- Takes the last contact between piston and end cover after an air cushion has slowed the load, then holds against full air force: 3,117 N.
- Datum: the floor of a round recess in the piston's face, 2 mm deep and 46 mm across, with an undercut 48 mm across and 1.1 mm high at the floor.
- Metal must stay off metal: the cover's flat face has to stop 3.5 mm from the datum.
- A 27 mm sleeve stands in the middle of the recess.
- On the cover, a pressed ring and the edge of its seat reach out to 36.6 mm across and must not be hit. An air hole starts at 47.5 mm and must stay open.
- Air must reach the whole piston face at the start of a stroke. It comes in mainly at the centre, round the sleeve.
- −10 to 60 °C, greased. 12,000 a year, two per cylinder.

TPU is tough under repeated impact, and it can be moulded with a rim that snaps into the undercut. No adhesive is needed.

The rim is 47.6 mm across and passes the 46 mm opening by yielding 0.8 mm a side. The ring above it is 46 mm outside and 36 mm inside. With its chamfers it touches between 36.6 and 45.4 mm, clear of both the pressed ring and the air hole.

It is 3.5 mm thick and so stands 1.5 mm out of the recess. Four slots, 3 mm wide and 0.8 mm deep, cross the contact face and let air out from the centre to the rest of the piston's face. The face left is about 514 mm², so full air force presses it with 3,117 / 514 = 6 MPa.

The part in CadQuery (millimetres):

```python
"""Bumper."""

import cadquery as cq

LEAD = 0.3
SIDE_PLAY = 0.2  # of the rim in the undercut, a side; half of it in height
DISH_D, DISH_L, UNDERCUT_D, UNDERCUT_W = 46, 2, 48, 1.1  # holds a bumper
BUMPER_ID, BUMPER_PROUD, BUMPER_VENTS, VENT_W, VENT_L = 36, 1.5, 4, 3, 0.8


def half_section(points):
    """Half of a round piece's section, from (diameter, z) corners."""
    return cq.Workplane("XZ").polyline([(d / 2, z) for d, z in points]).close()


top, rim, rim_l = DISH_L + BUMPER_PROUD, UNDERCUT_D - 2 * SIDE_PLAY, UNDERCUT_W - SIDE_PLAY / 2
bumper = half_section([
    (BUMPER_ID, 0), (rim - 2 * LEAD, 0), (rim, LEAD), (rim, rim_l), (DISH_D, rim_l), (DISH_D, top - LEAD), (DISH_D - 2 * LEAD, top),
    (BUMPER_ID + 2 * LEAD, top), (BUMPER_ID, top - LEAD),
]).revolve(360, (0, 0), (0, 1))
vents = (  # air reaches the whole piston at the start
    cq.Workplane("XY", origin=(0, 0, top - VENT_L))
    .polarArray(DISH_D / 2, 0, 360, BUMPER_VENTS)
    .rect(DISH_D / 2, VENT_W)
    .extrude(VENT_L)
)

result = bumper.cut(vents)
```
